- Main body of a pluggable optical transceiver. x runs from its front, y from the centre plane, z up from the heat-sink face.
- Host cage: body 18.35 x 8.5 mm, stop at x 9, rear end x 78. Fingers 3.5 mm high at mid-height hold it at x 28; 45 N each.
- Two LC ports 4.69 mm square, axes at y ±3.125, z 4.25; catches end at x 1.2.
- Optics: 2.9 mm barrels, 3.0 mm necks behind 4.1 mm collars at x 12.0 to 12.6; 5 N rearward each.
- Board: 1 mm thick, 13.6 mm wide as far as x 63.8 and 13.2 mm behind it, top at z 6.25, x 24 to 72.6, pushed forward with 40 N. Its edges have 3 mm round notches at x 63.8, y ±6.8, and it has a 3.2 mm hole at x 64.5, y 0. Two chips at x 35.5, y ±3.125 reach 0.9 mm below it and need cooling through 1 mm pads.
- Lid closes at z 6.25 with five M1.4 screws.
- Release strip slides along each side, 0.5 x 3.6 mm, with a 1.4 mm high tip past x 28. A brace over the nose joins the two. On each side a return spring, 1.6 mm wide and 7 mm long, runs back from x 13.6 at z 5.35 and pushes on the strip's tab, which ends at x 22.2 at rest.
- Bail pins at x 3.5, z 7.8. The bail swings 80° and needs a stop at both ends and a detent when shut.
- 100,000 a year.

Ports, saddles, shoulders and posts must stay true to each other, so I make them in one zinc die casting, nickel plated. The tray opens upward for the optics and board. One slide forms the ports, undrafted because their size is fixed, and one forms each side. The pin holes are drilled, 1.3 mm wide and 3 mm deep.

The side channels are 0.6 mm deep for the 0.5 mm strip. They deepen to a pocket that ends at x 28 in two shoulders, with a 1.8 mm slot between them for the strip's tip. The pull therefore bears on solid metal.

Floor and ledges carry the rest. A rib behind the collars takes the 5 N thrust. Two 2.8 mm posts in the notches of the board's edges take the 40 N and, with a third, hold the rear screws. Pedestals rise to 0.8 mm below the chips, which squeezes a 1 mm pad by a fifth.

The part in CadQuery (millimetres):

```python
"""Housing. z = 0 lies 3 mm below the heat-sink face."""

from math import cos, radians, sin, tan
import cadquery as cq

LENGTH, WIDTH, HEIGHT, STOP_X = 78, 18.35, 8.5, 9
SIDE = WIDTH / 2
SINK_Z = 3  # the face on which the host's heat sink rides
LABEL_Z = SINK_Z + HEIGHT
SEAM_Z = LABEL_Z - 2.25
AXIS_Z = SINK_Z + HEIGHT / 2
WALL, PLAY, CLEAR, RUN = 0.9, 0.05, 0.15, 0.2  # the wall, and the gaps of located, cast and running fits
PLATE, DRAFT, ROOT_R = 0.8, 2, 0.3
FLOOR_Z, ROOF_Z = SINK_Z + PLATE, LABEL_Z - PLATE
NOSE_L = 8.1
NOSE_Z1 = 12.6
COVER_END = 66
HOOD_LEAN = 0.7
NOSE_SIDE = SIDE - 0.6
NOSE_Z0, NOSE_R, NOSE_CHAMFER, FLANGE_Z0 = 2.7, 2, 0.5, 1.5  # room for the bail, and for a fingertip behind it
LEAD, LEAD_L = 0.3, 0.6  # lead-in at the end that enters the cage
NOSE_DRAFT, CORE_X, CORE_Y, BOARD_GAP = 0.1, 4.5, 5.3, 0.2
INNER_Y, REAR_WALL_X = SIDE - WALL, COVER_END - WALL
PORT, PORT_Y, CATCH_X = 4.69, 6.25 / 2, 1.2
PORT_END, STUB_X = CATCH_X + 8.75, CATCH_X + 9.9
KEY_W, KEY_Z, WINDOW_L, LEVER_L = 2.6, AXIS_Z - 3.3, 3, 5
BULKHEAD_X = PORT_END + 0.7
BARREL_D = 2.9
SLEEVE_L = 4
COLLAR_L = 0.6
NECK_D = 3
GASKET_SEAT = 1.35
SQUEEZE = 0.2
COLLAR_X = BULKHEAD_X + GASKET_SEAT
RETAINER_X = COLLAR_X + COLLAR_L
RETAINER_T = 1.5
SEAT_Y, BAY_Y, LATCH_WALL_Y, TRAY_Y = 5.5, 6.2, 7.1, 7.75  # inner faces beside the collars, the cans, the latch pockets and the board
SEAT_END, LEDGE_END, LATCH_WALL_END, REAR_LEDGE = 14.6, 27.5, 31.5, 58
BOARD_T = 1
BOARD_X = 24
BOARD_Z = SEAM_Z - BOARD_T
CHIP_X = 35.5
CHIP_H = 0.9
PAD = 4
PAD_T = 1
PEDESTAL_Z = BOARD_Z - CHIP_H - PAD_T + SQUEEZE
FRONT_SCREWS = [(11.3, -7.2), (11.3, 7.2)]
REAR_SCREWS = [(63.8, -6.8), (63.8, 6.8)]
MIDDLE_SCREW = (64.5, 0)
SCREWS = [*FRONT_SCREWS, *REAR_SCREWS, MIDDLE_SCREW]
PILOT_D = 1.27
PILOT_L = 3.5
PILOT_DRAFT = 0.5
BOSS_D = 2.8
ARM_Z0 = AXIS_Z - 1.8
TIP_W = 1.4
RAMP_X = 24.5
DIP_X = 27.9
SHOULDER_X = 28
RAMP_ANGLE = 14
TIP_ANGLE = 35
LAND_L, TAIL_L = 1.05, 0.65  # the tip's flat crest, flush with the side, and its tail, turned in to lead into the cage
DIP = (DIP_X - RAMP_X) * tan(radians(RAMP_ANGLE))
CREST_X = DIP_X + DIP / tan(radians(TIP_ANGLE))
TIP_X = CREST_X + LAND_L + TAIL_L
POCKET_Y, SHOULDER_LEAD = 7.87, 0.25  # the arm's dip rides on the pocket's floor
WAY_IN = TIP_X + 0.3 - SHOULDER_X  # the slider is lowered so far ahead of its place
SPRING_X = 13.6
SPRING_Y = 7.75
SPRING_Z = 8.35
SPRING_D = 1.6
SPRING_L = 7
TAB_X = SPRING_X + SPRING_L
TAB_W = 1.6
PIVOT_X = 3.5
PIVOT_Z = 10.8
BAIL_T = 0.7
BAIL_Y = 9.8
SHANK_X = 1.1
HEEL_Z = -5.5
STUD_ANGLE = -62
STUD_R0 = 4.75
STUD_R1 = 5.6
PIP_X = -0.2
PIP_Z = -5.1
PIP_D = 1.4
PIP_BITE = 0.12
PIN_HOLE, PIN_HOLE_L = 1.3, 3  # takes the knurled shank up to its shoulder
BOTH = (-1, 1)


def block(x0, x1, y0, y1, z0, z1):
    """A box between two corners."""
    middle = ((x0 + x1) / 2, (y0 + y1) / 2, (z0 + z1) / 2)
    return cq.Workplane("XY", origin=middle).box(abs(x1 - x0), abs(y1 - y0), abs(z1 - z0))


def outline(plane, corners, origin=(0, 0, 0)):
    """A sketch through corners (u, v) or (u, v, radius)."""
    wire = cq.Wire.makePolygon([cq.Vector(c[0], c[1]) for c in corners], close=True)
    for u, v, *radius in corners:
        if radius:
            corner = min(wire.Vertices(), key=lambda p: (p.Center() - cq.Vector(u, v)).Length)
            wire = wire.fillet2D(radius[0], [corner])
    sketch = cq.Workplane(plane, origin=origin)
    return sketch.newObject([wire.moved(cq.Location(sketch.plane))]).toPending()


def mirrored(half):
    """Corners on +y with their images on -y, anticlockwise."""
    return [(x, -y, *radius) for x, y, *radius in half] + half[::-1]


def rounded_square(size, radius):
    """Corners of a square about the origin."""
    return [(u * size / 2, v * size / 2, radius) for u, v in ((-1, -1), (1, -1), (1, 1), (-1, 1))]


def tapered(sketch, depth, angle):
    """Extrudes an outline with draft, its corners kept sharp."""
    rim = sketch.val()
    end = rim.offset2D(-abs(depth) * tan(radians(angle)), "intersection")[0]
    return cq.Workplane(obj=cq.Solid.makeLoft([rim, end.translate(sketch.plane.zDir * depth)]))


def pocket(corners, mouth, end):
    """The core of a drafted pocket with a rounded floor, from its mouth up or down."""
    core = tapered(outline("XY", corners, (0, 0, mouth)), end - mouth, DRAFT)
    return core.faces("<Z" if end < mouth else ">Z").edges().fillet(ROOT_R)


def polar(radius, angle):
    return radius * cos(radians(angle)), radius * sin(radians(angle))


def saddles(x0, x1, diameter):
    """Two seats, open upward, on whose floors rounds of this diameter lie on the optical axes."""
    radius = diameter / 2 + PLAY
    mouth = radius + HEIGHT * tan(radians(DRAFT))
    seats = cq.Workplane("YZ", origin=(x0, 0, AXIS_Z + PLAY))
    for side in BOTH:
        y = side * PORT_Y
        seats = (
            seats.moveTo(y - radius, 0)
            .threePointArc((y, -radius), (y + radius, 0))
            .lineTo(y + mouth, HEIGHT)
            .lineTo(y - mouth, HEIGHT)
            .close()
        )
    return seats.extrude(x1 - x0)


def make_port_core():
    """The room of one LC port, about its optical axis."""
    core = block(0, PORT_END, -PORT / 2, PORT / 2, -PORT / 2, PORT / 2).edges("not <X").fillet(ROOT_R)
    core = core.union(tapered(outline("YZ", rounded_square(PORT + 0.4, 0.6)), 0.3, 45))  # lead-in
    core = core.union(block(0, PORT_END, -KEY_W / 2, KEY_W / 2, KEY_Z - AXIS_Z, 0))  # keyway
    core = core.union(block(0, CATCH_X + WINDOW_L, -PORT / 2, PORT / 2, KEY_Z - AXIS_Z, 0))  # way in for the latch's ears
    return core.union(block(0, CATCH_X, -KEY_W / 2, KEY_W / 2, NOSE_Z0 - AXIS_Z, 0))  # slot for its lever, between the catches


def make_stud():
    """The bail's stop and detent pip, about the pivot on the nose's far side."""
    rear, bottom, top = polar(STUD_R1, STUD_ANGLE), HEEL_Z + CLEAR, BAIL_Y + PIP_BITE - NOSE_SIDE
    pip = outline("XY", [(0, 0), (PIP_D / 2, 0), (PIP_D / 2, top, PIP_D / 2 - PLAY), (0, top)], (PIP_X, 0, PIP_Z))
    stop = outline("XZ", [(SHANK_X, bottom), (rear[0], bottom, 0.2), rear, polar(STUD_R0, STUD_ANGLE), (SHANK_X, CLEAR - STUD_R0)])
    return (
        pip.revolve(360, (0, 0, 0), (0, 1, 0))
        .union(stop.extrude(-(BAIL_Y + BAIL_T + PIP_BITE - NOSE_SIDE)))
        .union(block(PIP_X, SHANK_X, 0, top / 2, bottom, CLEAR - STUD_R0))
    )


drilled = True

housing = outline(
    "XZ", [(NOSE_L, SINK_Z), (LENGTH, SINK_Z), (LENGTH - HOOD_LEAN, SEAM_Z, 1), (NOSE_L, SEAM_Z)], (0, SIDE, 0)
).extrude(WIDTH)
housing = housing.faces("<Z").edges("|X").fillet(0.3)

# Nose, and under it the flange that stops the module on the cage
for x0, x1, z0, z1, radius in ((0, NOSE_L, NOSE_Z0, NOSE_Z1, NOSE_R), (NOSE_L, STOP_X, FLANGE_Z0, FLOOR_Z, 1)):
    corners = [(-NOSE_SIDE, z0, radius), (NOSE_SIDE, z0, radius), (NOSE_SIDE, z1, 0.4), (-NOSE_SIDE, z1, 0.4)]
    housing = housing.union(outline("YZ", corners, (x0, 0, 0)).extrude(x1 - x0))
for wedge in ([(0, NOSE_Z0), (NOSE_CHAMFER, NOSE_Z0), (0, NOSE_Z0 + NOSE_CHAMFER)],  # room for the bail
              [(NOSE_L, SEAM_Z), (NOSE_L, NOSE_Z1), (NOSE_L - NOSE_DRAFT, NOSE_Z1)],  # draft
              [(LENGTH - LEAD_L, SINK_Z), (LENGTH, SINK_Z), (LENGTH, SINK_Z + LEAD)]):  # lifts the heat sink
    housing = housing.cut(outline("XZ", wedge, (0, SIDE, 0)).extrude(WIDTH))
stud = make_stud().translate((PIVOT_X, NOSE_SIDE, PIVOT_Z))
housing = housing.union(stud).union(stud.mirror("XZ"))

# Roof of the ports, clear of the cover's bosses; the nose is cored down to it under the brace
housing = housing.union(block(NOSE_L - NOSE_DRAFT, BULKHEAD_X, CLEAR - BAY_Y, BAY_Y - CLEAR, SEAM_Z, ROOF_Z - CLEAR))
housing = housing.cut(pocket(mirrored([(CORE_X, CORE_Y, 0.6), (STOP_X, CORE_Y)]), NOSE_Z1, ROOF_Z - CLEAR))
housing = housing.cut(
    cq.Workplane("XY", origin=(0, 0, SEAM_Z)).pushPoints(FRONT_SCREWS).circle(BOSS_D / 2 + PLAY + CLEAR).extrude(HEIGHT)
)

# Tray, with ledges for the board's four corners
tray = mirrored([(BULKHEAD_X, SEAT_Y, 0.4), (SEAT_END, SEAT_Y), (SEAT_END + 1, BAY_Y), (LEDGE_END, BAY_Y), (LEDGE_END + 1, LATCH_WALL_Y),
                 (LATCH_WALL_END, LATCH_WALL_Y), (LATCH_WALL_END + 1, TRAY_Y), (REAR_LEDGE - 1.5, TRAY_Y), (REAR_LEDGE, BAY_Y), (REAR_WALL_X, BAY_Y, 0.6)])
housing = housing.cut(pocket(tray, SEAM_Z, FLOOR_Z))
housing = housing.cut(block(BOARD_X - 0.5, COVER_END + 1, -LATCH_WALL_Y, LATCH_WALL_Y, BOARD_Z, SEAM_Z))

# The optics drop into two saddles each: barrel in the ports' end wall, neck on a rib
rib_h, rib_lean = AXIS_Z - CLEAR - FLOOR_Z, tan(radians(DRAFT / 2))
rib_half = [((RETAINER_T + PLAY) / 2, 0),
            ((RETAINER_T + PLAY) / 2 - (rib_h - ROOT_R) * rib_lean, rib_h - ROOT_R),
            ((RETAINER_T + PLAY) / 2 - rib_h * rib_lean - ROOT_R, rib_h)]
rib = outline("XZ", rib_half + [(-x, z) for x, z in rib_half[::-1]], (RETAINER_X + RETAINER_T / 2, BAY_Y, FLOOR_Z))
housing = housing.union(rib.extrude(2 * BAY_Y))
for x0, x1, diameter in ((STUB_X - SLEEVE_L - RUN, COLLAR_X, BARREL_D), (COLLAR_X, SEAT_END, NECK_D)):
    housing = housing.cut(saddles(x0, x1, diameter))

# Hood over the card edge, and the wall in front of it
housing = housing.cut(pocket(mirrored([(COVER_END, INNER_Y, 0.6), (LENGTH + 1, INNER_Y)]), SEAM_Z, FLOOR_Z))
housing = housing.cut(block(REAR_WALL_X - 1, COVER_END + 1, -BAY_Y, BAY_Y, BOARD_Z - BOARD_GAP, SEAM_Z))

# Screw posts, which locate the board and take the plugging force, and pedestals that take the chips' heat
foot = BOSS_D / 2 + (SEAM_Z - FLOOR_Z) * tan(radians(DRAFT))
post = outline("XZ", [(0, FLOOR_Z), (foot, FLOOR_Z), (BOSS_D / 2, SEAM_Z, ROOT_R), (0, SEAM_Z)]).revolve(360, (0, 0, 0), (0, 1, 0))
for x, y in (*REAR_SCREWS, MIDDLE_SCREW):
    housing = housing.union(post.translate((x, y, 0)))
for side in BOTH:
    top = outline("XY", rounded_square(PAD + 0.4, 0.5), (CHIP_X, side * PORT_Y, PEDESTAL_Z))
    housing = housing.union(tapered(top, FLOOR_Z - PEDESTAL_Z, -DRAFT))
housing = (
    housing.edges()
    .filter(lambda e: abs(e.Center().z - FLOOR_Z) < PLAY and abs(e.Center().x - CHIP_X) < PAD and abs(e.Center().y) < BAY_Y)
    .fillet(ROOT_R)
)
for x, y in SCREWS:
    pilot = cq.Solid.makeCone(
        PILOT_D / 2, PILOT_D / 2 - PILOT_L * tan(radians(PILOT_DRAFT)), PILOT_L, cq.Vector(x, y, SEAM_Z), cq.Vector(0, 0, -1)
    )
    housing = housing.cut(cq.Workplane(obj=pilot))

for side in BOTH:
    # LC port, and the window behind its catches
    housing = housing.cut(make_port_core().translate((0, side * PORT_Y, AXIS_Z)))
    for length, width in ((WINDOW_L, PORT), (LEVER_L, KEY_W)):
        housing = housing.cut(block(CATCH_X, CATCH_X + length, side * PORT_Y - width / 2, side * PORT_Y + width / 2, NOSE_Z0, KEY_Z))
    # Channel for the slider's arm; it deepens to the latch pocket and ends at two shoulders, between which the tip always stays
    channel = [(NOSE_L, SIDE), (NOSE_L, NOSE_SIDE), (RAMP_X - WAY_IN, NOSE_SIDE), (DIP_X - WAY_IN - RUN, POCKET_Y),
               (SHOULDER_X, POCKET_Y), (SHOULDER_X, SIDE - SHOULDER_LEAD), (SHOULDER_X + SHOULDER_LEAD, SIDE)]
    housing = housing.cut(outline("XY", [(x, side * y) for x, y in channel], (0, 0, ARM_Z0 - RUN)).extrude(HEIGHT))
    housing = housing.cut(
        block(SHOULDER_X, SHOULDER_X + WAY_IN, side * POCKET_Y, side * SIDE, AXIS_Z - TIP_W / 2 - RUN, AXIS_Z + TIP_W / 2 + RUN)
    )
    # Spring pocket, whose end stops the slider at rest
    room = SPRING_D / 2 + CLEAR
    housing = housing.cut(block(SPRING_X, TAB_X + TAB_W, side * (SPRING_Y - room), side * SIDE, SPRING_Z - room, SEAM_Z))
    wedge = [(LENGTH - LEAD_L, side * SIDE), (LENGTH + LEAD_L, side * SIDE), (LENGTH + LEAD_L, side * (SIDE - 2 * LEAD))]
    lean = cq.Vector(-HOOD_LEAN, 0, SEAM_Z - SINK_Z) * 1.5
    housing = housing.cut(
        cq.Workplane(obj=cq.Solid.extrudeLinear(outline("XY", wedge, (0, 0, SINK_Z)).val(), [], lean))
    )
    if drilled:
        pin = cq.Workplane("XZ", origin=(PIVOT_X, side * NOSE_SIDE, PIVOT_Z)).circle(PIN_HOLE / 2)
        housing = housing.cut(pin.extrude(side * PIN_HOLE_L))

result = housing
```
